At the foot of a raceway's drop, fibre cords pass from a square duct into two flexible tubes. This piece carries the tubes; a separate front cover closes it. Datum: the coupler's end stop, at the duct's back face. "Out" is toward the front.

- The coupler's U-slot is 15 mm deep and 2.9 mm wide. Outer faces are 100.5 mm apart at the back and lean apart 1.5°; corners R 8.25. Openings for lugs run beside it from mouth to stop, 48.8 to 71.2 mm out and up to 60.7 mm aside.
- Inside the coupler, an opening 4.9 mm within the duct's outline continues 17 mm above the stop.
- Two 4.4 mm pins, 54.6 mm either side, stand 48.8 to 52 mm out. Their square backs are 6.25 mm below the stop, and pull 75 N each.
- Slit tubes: crests 42.5, valleys 38.5, pitch 4.8, bore 36.7 mm; axes 45 mm apart, 35 mm out.
- The cover meets this piece at the axes. Its 11 mm hooks are centred 17.5 mm below the stop, tips 53.1 mm aside, 89.1 mm out.
- Cords: laid in, 30 mm bend radius.
- 10,000 a year, UL 94 V-0.

Cords with connectors can't be threaded, so the sockets are open halves, split at the tubes' axes. The piece is moulded along those axes in ABS V0, with slides for the sockets and lugs.

Three ribs in each socket lie in a tube's valleys, with 0.25 mm of play. A shoulder above them narrows to a 36 mm throat, so cords don't meet the cut end of the 36.7 mm bore. Each throat opens upward on a 30 mm radius, into a deck that stands inside the coupler. The wall between the throats has only a 1.5 mm edge radius, so cords must be sorted to their own side.

The pins stand behind two lugs, 3 mm thick and 5.5 mm long. With 75 N acting 3.3 mm from the wall, bending is 75 x 3.3 / (3 x 5.5² / 6) = 16 MPa.

Beads on the wall tops take the cover's hooks, and a ledge at the lower end supports it. Funnel walls are 1.8 mm, cored from below.

CAD program (FreeCAD, mm):

```python
"""Tube adapter: x runs down, from 18 mm above the coupler's stop; y across; z out from the duct's back face."""

import FreeCAD as App
import Part
from FreeCAD import Vector
from math import atan2, cos, pi, radians, sin, sqrt, tan

BASE, HEIGHT, WALL, CORNER = 100, 100, 2.5, 8
FLARE = 1.5  # degrees that the walls lean out
DRAFT = 0.5  # degrees on the upright faces of the mouldings
WALL_TOP, BEAD_OUT, BEAD_UNDER = 91, 1.5, 89.3  # the bead that a cover hooks under
RAIL_Z = 60
RAIL_FACE = 60
RAIL_WIDE = 21
CATCH_D = 6
CATCH_AT = 8.5
LUG_THICK = 3  # the lugs that the coupler's pins hold
BARB_PLAY = 0.2
BARB_LONG = 11
SEAM = 1.5
ADAPTER_LONG, TUBE_APART, TUBE_Z = 41, 45, 35
FUNNEL_INSET, FUNNEL_WALL, FUNNEL_R, THROAT_D, MOUTH_R = 5, 1.8, 30, 36, 2  # bell mouths over the tubes' cut ends
DIVIDER_WIDE, DIVIDER_R, POCKET_LONG, POCKET_DEEP = 5.2, 1.5, 9, 14  # a rounded, cored wall between them
SOCKET_RIBS = 3
TUBE_D = 42.5
VALLEY_D = 38.5
TUBE_PITCH = 4.8
CREST = 1.9
FLANK = 0.7
COUPLER_AT = 17
PLAY = 0.25
WEB = 2
DUCT_AT = COUPLER_AT + WEB / 2  # the coupler's stop, where the spigot begins
CATCH_Z = RAIL_Z - RAIL_WIDE / 2
BEAD_Y = BASE / 2 + WALL_TOP * tan(radians(FLARE)) + BEAD_OUT
SOCKET_END = ADAPTER_LONG - WALL - BARB_PLAY
TUBE_TOP = SOCKET_END - SOCKET_RIBS * TUBE_PITCH - (TUBE_PITCH - CREST) / 2 + FLANK


def slope(degrees):
    return tan(radians(degrees))


def side(z):
    """The outside of a duct's wall at height z."""
    return BASE / 2 + z * slope(FLARE)


def both_sides(half):
    """A symmetric outline from its +x half."""
    return [*half, *[(-x, y) for x, y in reversed(half)]]


def polygon(points):
    """A closed wire through the points."""
    return Part.makePolygon([*points, points[0]])


def with_mirror(shape):
    """The shape, joined with its mirror image across y = 0."""
    return shape.fuse(shape.mirror(Vector(0, 0, 0), Vector(0, 1, 0)))


def duct_outline(x, grow, top):
    """The outline of the duct at x, grown outward."""
    radius = CORNER + grow
    centre_y = side(-grow) + grow - radius * slope((90 - FLARE) / 2)
    angles = [radians(a) for a in (-90, -(90 + FLARE) / 2, -FLARE)]
    corner = [(centre_y + radius * cos(a), radius - grow + radius * sin(a)) for a in angles]
    p = [Vector(x, y, z) for y, z in both_sides([*corner, (side(top) + grow, top)])]
    edges = [
        Part.Arc(p[0], p[1], p[2]),
        Part.LineSegment(p[2], p[3]),
        Part.LineSegment(p[3], p[4]),
        Part.LineSegment(p[4], p[5]),
        Part.Arc(p[5], p[6], p[7]),
        Part.LineSegment(p[7], p[0]),
    ]
    return Part.Wire([e.toShape() for e in edges])


def duct(grow, top, start, end, taper=0):
    """The filled duct from start to end, grown outward, and narrowing by the taper."""
    narrowing = abs(end - start) * slope(taper)
    outlines = [duct_outline(start, grow, top), duct_outline(end, grow - narrowing, top - narrowing)]
    return Part.makeLoft(outlines, True, True)


def outlet_lugs():
    """A lug on each side wall of the spigot, for the coupler's pins."""
    long = CATCH_AT - CATCH_D / 2
    root = side(CATCH_Z) - WALL / 2

    def outline(y, inset):
        x1, x2 = DUCT_AT + inset, DUCT_AT + long - inset
        z1, z2 = CATCH_Z + inset, CATCH_Z + LUG_THICK - inset
        return polygon([Vector(x1, y, z1), Vector(x2, y, z1), Vector(x2, y, z2), Vector(x1, y, z2)])

    tip = outline(-RAIL_FACE, (RAIL_FACE - root) * slope(DRAFT))
    return with_mirror(Part.makeLoft([outline(-root, 0), tip], True, True))


def tube_point(x, r):
    """The point at x along the axis of one tube, and r out from it."""
    return Vector(x, TUBE_APART / 2, TUBE_Z + r)


def turned(outline):
    """The outline, revolved about the axis of that tube."""
    return Part.Face(outline).revolve(tube_point(0, 0), Vector(1, 0, 0), 360)


def corrugations(inset, ribs):
    """(x, radius) along a tube's surface, from the middle of a valley to the middle of a valley."""
    crest, valley = TUBE_D / 2 - inset, VALLEY_D / 2 - inset
    half = CREST / 2 - inset * tan(atan2(crest - valley, FLANK) / 2)
    rib = [(-half - FLANK, valley), (-half, crest), (half, crest), (half + FLANK, valley)]
    return [(0, valley), *[((k + 0.5) * TUBE_PITCH + x, r) for k in range(ribs) for x, r in rib], (ribs * TUBE_PITCH, valley)]


def funnel_block(inset, start, end):
    """The outline of the adapter's funnel, which stands inside the coupler's inner guide."""
    return duct(-FUNNEL_INSET - inset, HEIGHT, start, end, DRAFT)


def bell_mouths():
    """The room in the bell mouths."""
    throat, centre = TUBE_TOP - PLAY, THROAT_D / 2 + FUNNEL_R
    # the centre of the lip's rounding, and where that meets the bell
    lip_x = SEAM + MOUTH_R
    lip_r = centre - sqrt((FUNNEL_R - MOUTH_R) ** 2 - (throat - lip_x) ** 2)
    angle = atan2(centre - lip_r, throat - lip_x)
    meet = tube_point(throat - FUNNEL_R * cos(angle), centre - FUNNEL_R * sin(angle))

    lip_middle = tube_point(lip_x - MOUTH_R * cos(angle / 2), lip_r - MOUTH_R * sin(angle / 2))
    middle = (angle + pi / 2) / 2
    bell_middle = tube_point(throat - FUNNEL_R * cos(middle), centre - FUNNEL_R * sin(middle))
    corners = [(throat, 0), (0, 0), (0, centre), (SEAM, centre), (SEAM, lip_r)]
    outline = Part.Wire([
        *Part.makePolygon([tube_point(x, r) for x, r in corners]).Edges,
        Part.Arc(tube_point(SEAM, lip_r), lip_middle, meet).toShape(),
        Part.Arc(meet, bell_middle, tube_point(throat, THROAT_D / 2)).toShape(),
        Part.LineSegment(tube_point(throat, THROAT_D / 2), tube_point(throat, 0)).toShape(),
    ])
    return with_mirror(turned(outline))


def bell_walls(wall):
    """The bell mouths, filled, with a wall round them and round their sockets."""
    throat, centre = TUBE_TOP - PLAY, THROAT_D / 2 + FUNNEL_R
    socket = TUBE_D / 2 + PLAY + wall

    def bell(x):
        return tube_point(x, centre - sqrt((FUNNEL_R - wall) ** 2 - (throat - x) ** 2))

    bell_outline = Part.Wire([
        *Part.makePolygon([tube_point(throat, 0), tube_point(0, 0), bell(0)]).Edges,
        Part.Arc(bell(0), bell(throat / 2), bell(throat)).toShape(),
        Part.LineSegment(bell(throat), tube_point(throat, 0)).toShape(),
    ])
    socket_outline = polygon([
        tube_point(0, 0),
        tube_point(ADAPTER_LONG, 0),
        tube_point(ADAPTER_LONG, socket - throat * slope(DRAFT)),
        tube_point(0, socket + throat * slope(DRAFT)),
    ])
    return with_mirror(turned(bell_outline).fuse(turned(socket_outline)))


def tube_sockets():
    """The room for the tubes' ends: a shoulder above each, and a rib in each of its first valleys."""
    ribs = [(TUBE_TOP + x, r) for x, r in corrugations(-PLAY, SOCKET_RIBS + 1)[1:]]
    points = [(TUBE_TOP - PLAY, 0), (ribs[-1][0], 0), *reversed(ribs), (TUBE_TOP - PLAY, ribs[0][1])]
    return with_mirror(turned(polygon([tube_point(x, r) for x, r in points])))


def funnel_hollow(wall):
    """What is cored out of the funnel from below, with walls of that thickness."""
    return funnel_block(wall, ADAPTER_LONG, SEAM + wall).cut(bell_walls(wall))


def divider_pocket():
    """Cores out the wall between the two throats, from the funnel's split."""
    wide, floor = TUBE_APART - THROAT_D - 2 * FUNNEL_WALL, TUBE_TOP - PLAY - FUNNEL_WALL
    lean = (wide - FUNNEL_WALL) / 2 / POCKET_LONG

    def outline(z, inset):
        start, end = floor - POCKET_LONG + inset, floor - inset
        narrow = FUNNEL_WALL / 2 - inset * (sqrt(1 + lean**2) - lean)
        broad = wide / 2 - inset * (sqrt(1 + lean**2) + lean)
        return polygon([Vector(start, narrow, z), Vector(start, -narrow, z), Vector(end, -broad, z), Vector(end, broad, z)])

    bottom = outline(TUBE_Z - POCKET_DEEP, POCKET_DEEP * slope(DRAFT))
    return Part.makeLoft([outline(TUBE_Z, 0), bottom], True, True)


def funnel():
    """The back half of a deck with two bell mouths and two sockets."""
    narrow = DIVIDER_WIDE / 2 - (TUBE_TOP - 2 * SEAM) * slope(2 * FLARE)
    outline = polygon([
        Vector(2 * SEAM, -narrow, 0),
        Vector(TUBE_TOP, -DIVIDER_WIDE / 2, 0),
        Vector(TUBE_TOP, DIVIDER_WIDE / 2, 0),
        Vector(2 * SEAM, narrow, 0),
    ])
    divider = Part.Face(outline).extrude(Vector(0, 0, HEIGHT))
    upright = [e for e in divider.Edges if abs(e.tangentAt(e.FirstParameter).z) > 0.5]
    divider = divider.makeFillet(DIVIDER_R, [e for e in upright if e.CenterOfMass.x < TUBE_TOP / 2])

    mouths = bell_mouths().common(funnel_block(FUNNEL_WALL, 0, TUBE_TOP)).cut(divider)
    back = Part.makeBox(2 * ADAPTER_LONG, 2 * BASE, TUBE_Z, Vector(-ADAPTER_LONG, -BASE, 0))
    return (
        funnel_block(0, SOCKET_END, SEAM)
        .common(back)
        .cut(funnel_hollow(FUNNEL_WALL))
        .cut(mouths)
        .cut(divider_pocket())
        .cut(tube_sockets())
    )


deep = ADAPTER_LONG - DUCT_AT
spread = deep * slope(DRAFT)

# the funnel's foot
foot = duct(-FUNNEL_INSET, TUBE_Z, ADAPTER_LONG, SOCKET_END).cut(
    duct(-FUNNEL_INSET - FUNNEL_WALL, HEIGHT, ADAPTER_LONG, SOCKET_END)
)

spigot = duct(spread, WALL_TOP, ADAPTER_LONG, DUCT_AT, DRAFT).cut(
    duct(-WALL - spread, HEIGHT, ADAPTER_LONG, DUCT_AT, -DRAFT)
)

# ledge, on which the cover's half of the funnel stands
ledge = duct(-WALL / 2, WALL_TOP - WALL, ADAPTER_LONG, ADAPTER_LONG - WALL).cut(
    duct(-FUNNEL_INSET - FUNNEL_WALL, HEIGHT, ADAPTER_LONG, ADAPTER_LONG - WALL)
)

# beads for the cover's barbs
beads = Part.makeBox(
    BARB_LONG, 2 * BEAD_Y, WALL_TOP - BEAD_UNDER, Vector(ADAPTER_LONG - BARB_LONG, -BEAD_Y, BEAD_UNDER)
).cut(duct(-WALL / 2, HEIGHT, ADAPTER_LONG, ADAPTER_LONG - BARB_LONG))

result = funnel().fuse(foot).fuse(spigot).fuse(ledge).fuse(beads).fuse(outlet_lugs()).removeSplitter()
Part.show(result)
```
